This is the floor of an air conditioner that hangs on an outdoor cabinet's door; we need 3,000 a year. Measure x from the centreline, y back from the front, z up from the underside.

A partition at y = 80 keeps rain and outside air in front, cabinet air behind (IP55). Partition and side walls stand at z = 15, within x = ±102.

In front:
- a 0.9 kg compressor on four M4 rubber mounts: x = -65 and 5, y = 14 and 62; 5 g on the lorry
- a fan plate's foot, M4: x = 28 and 92, y = 11
- a drain grommet with a 12 mm groove: x = 85, y = 70; its nipple reaches down to z = 0.5

Behind, 3.2 mm rivets come up through the floor:
- into the partition's foot: x = -85, 42 and 85, y = 88.5
- into the side walls' feet: x = ±93.5, y = 106

The rear panel's inner face is at y = 121.8. Its 3 mm seal, from z = 3 up, must close to 2.0 against the floor. The panel's side flanges begin at y = 94. The cover's inner faces are at y = 1 and x = ±108.5.

The floor has to carry the compressor, let rain out and give the panel's seal a flat face. I laser cut and bend it from 1.2 mm galvanised steel, which needs no press tool.

Four flanges turn down from the deck at z = 15 to z = 0. They stiffen it and leave room below for screw heads and the drain nipple. The rear flange stands at y = 119.8, so the seal closes to 121.8 - 119.8 = 2.0. The side flanges stop at y = 90, because longer ones would run into the panel's flanges. Front and sides stay 0.6 inside the cover.

Four 4 mm holes take press-in M4 studs. At 5 g the compressor pulls 0.9 x 9.81 x 5 = 44 N on them together. Three 6 mm weeps at y = 50 let rain out in front of the partition. The holes behind it are for closed-end rivets, which leave no open path for water.

The model, in FreeCAD:

```python
"""Base."""

import FreeCAD as App
import Part
from FreeCAD import Vector

W = 219
T, THICK, BEND_R = 1.0, 1.2, 1.2
CLEAR = 4.5
RIVET_CLEAR = 3.6
FLOOR = 15
LOWER_Y = 80
FRAME_Y = 119.8
WALL_X = 101
SIDES = (-1, 1)
PLATE_Y = 1.6
COMPRESSOR = (-30, 38)
FEET = [(COMPRESSOR[0] + 35 * i, COMPRESSOR[1] + 24 * j) for i in SIDES for j in SIDES]
OUTFALL = (85, 70)
SPIGOT = (8, 5.5, 18)
X, Y = Vector(1, 0, 0), Vector(0, 1, 0)

PLATE_FEET = [(x, 11) for x in (28, 92)]
FOOT_RIVETS = [(x, LOWER_Y + 8.5) for x in (-85, 42, 85)]  # their tails stand beside a power supply on the partition's cabinet side
HEEL_RIVETS = [(s * (WALL_X + T - 8.5), 106) for s in SIDES]


def channel(across, a, b, along, start, end, t=THICK, r=BEND_R):
    """Sheet bent to a U under the floor, with its outer faces at a and b, from start to end."""
    outline = [(a, 0), (a, FLOOR), (b, FLOOR), (b, 0),
               (b - t, 0), (b - t, FLOOR - t), (a + t, FLOOR - t), (a + t, 0)]
    points = [across * u + along * start + Vector(0, 0, z) for u, z in outline]
    sheet = Part.Face(Part.makePolygon(points + points[:1])).extrude(along * (end - start))
    for z, radius in ((FLOOR, r + t), (FLOOR - t, r)):
        bends = [e for e in sheet.Edges
                 if abs(e.CenterOfMass.z - z) < 1e-4
                 and abs(e.tangentAt(e.FirstParameter).dot(along)) > 0.99]
        sheet = sheet.makeFillet(radius, bends)
    return sheet


def pierce(shape, places, d, depth=8):
    return shape.cut([Part.makeCylinder(d / 2, depth, Vector(x, y, FLOOR - depth / 2)) for x, y in places])


side = W / 2 - T - 0.6
base = channel(X, -side, side, Y, 6, 90)
base = base.fuse(channel(Y, PLATE_Y, FRAME_Y, X, -WALL_X - T, WALL_X + T)).removeSplitter()
base = pierce(base, FEET, 4)
base = pierce(base, [(x, 50) for x in (-90, 40, 95)], 6)  # rain weeps
base = pierce(base, PLATE_FEET, CLEAR)
base = pierce(base, FOOT_RIVETS + HEEL_RIVETS, RIVET_CLEAR)
base = pierce(base, [OUTFALL], SPIGOT[0] + 4)

result = base
Part.show(result)
```
